Please design the pin on which a positioner's arm and head swing. Each machine has four, so 320 a year.

Measure from the outer face of the arm's cheek, inward positive. The cheek carries a bronze bush, bore 50 H7, from −8 to 21.8, with a grease groove 4 mm wide centred at 10. The pin's outer end shows, flush with the bush's flange at −8, and takes an M8 × 1 grease nipple. The pin stands fast in a 50 H7 seat that starts at 29, with a lead-in of 1 mm, and is at least 60 long. An M10 screw through the seat's wall at 69 stops it turning and sliding; the screw's tip ends 10 mm from the pin's axis on two of the pins and 5 mm on the others.

The bush presses with 42 kN in work and 64 kN with a stalled cylinder, centred at 7. It swings slowly and often under full load, in grinding dust.

Bending comes first. 64 kN acts 23 mm from where the seat begins to bear, which makes 1.5 kNm, or 120 MPa in a 50 mm round. A plain 42CrMo4 pin carries that easily, so the surface decides: it is induction-hardened and ground to 49.95 for the bronze to run on.

The pin is turned, 98 mm long, from −8 to 90, with a chamfer on the inner end to find the seat. A 7 mm bore behind the nipple meets a 4 mm cross hole at 10, right under the bush's groove. Bending is still low there.

The M10 hole at 69 is in the inner end, which stays soft. It is tapped 24 deep, so one screw length serves both kinds of seat, with 15 or 20 mm of thread engaged. Bush friction of about 160 Nm puts 6.4 kN across that screw.

The part in CadQuery (millimetres):

```python
"""Pivot pin. The cheek's outer face lies at z = 0."""

import cadquery as cq

SIDE_Y = 343
PIN_D, PIN_LENGTH, PIN_PLAY = 50, 90, 0.05  # ground pins in H7 bores; they stand fast in the long seats of bosses and blocks, and the cheeks turn on their ends
LOCK_D = 10
LOCK_IN = 40
LOCK_TAP_DEPTH = 24
LOCK_DRILL_DEPTH = 29
CAP_T = 8
GREASE_D, GREASE_AT, GREASE_END, GREASE_CROSS_D, NIPPLE_DEPTH = 7, 10, 14, 4, 10
BUSH_NOSE = 1.8
END_PLAY = 0.2
THRUST_T = 4
SHIM_T = 3
CHEEK_T = 20
CHEEK_IN = SIDE_Y + BUSH_NOSE + END_PLAY + THRUST_T + SHIM_T
CHEEK_OUT = CHEEK_IN + CHEEK_T
LOCK_AT = CHEEK_OUT - SIDE_Y + LOCK_IN
PITCH = {4: 0.7, 5: 0.8, 6: 1, 8: 1.25, 10: 1.5, 12: 1.75}


def turned_section(points):
    """Half the section of a round piece, as (diameter, z)."""
    return cq.Workplane("XZ").polyline([(d / 2, z) for d, z in points]).close()


shank, core = PIN_D - PIN_PLAY, LOCK_D - PITCH[LOCK_D]
pin = turned_section([
    (8, -CAP_T), (shank - 2, -CAP_T), (shank, 1 - CAP_T), (shank, PIN_LENGTH - 2), (shank - 4, PIN_LENGTH), (0, PIN_LENGTH),
    (0, GREASE_END + GREASE_D * 0.3), (GREASE_D, GREASE_END), (GREASE_D, NIPPLE_DEPTH - CAP_T), (8, NIPPLE_DEPTH - CAP_T),
]).revolve(360, (0, 0, 0), (0, 1, 0))

grease_cross = cq.Workplane("YZ", origin=(0, 0, GREASE_AT)).circle(GREASE_CROSS_D / 2).extrude(PIN_D)

lock_hole = (
    cq.Workplane("XZ", origin=(PIN_D / 2, 0, LOCK_AT))
    .polyline([
        (0, 0), (0, LOCK_D / 2), (-LOCK_TAP_DEPTH, LOCK_D / 2), (-LOCK_TAP_DEPTH, core / 2),
        (-LOCK_DRILL_DEPTH, core / 2), (-LOCK_DRILL_DEPTH - core * 0.3, 0)])
    .close()
    .revolve(360, (0, 0, 0), (1, 0, 0))
)

result = pin.cut(grease_cross).cut(lock_hole)
```
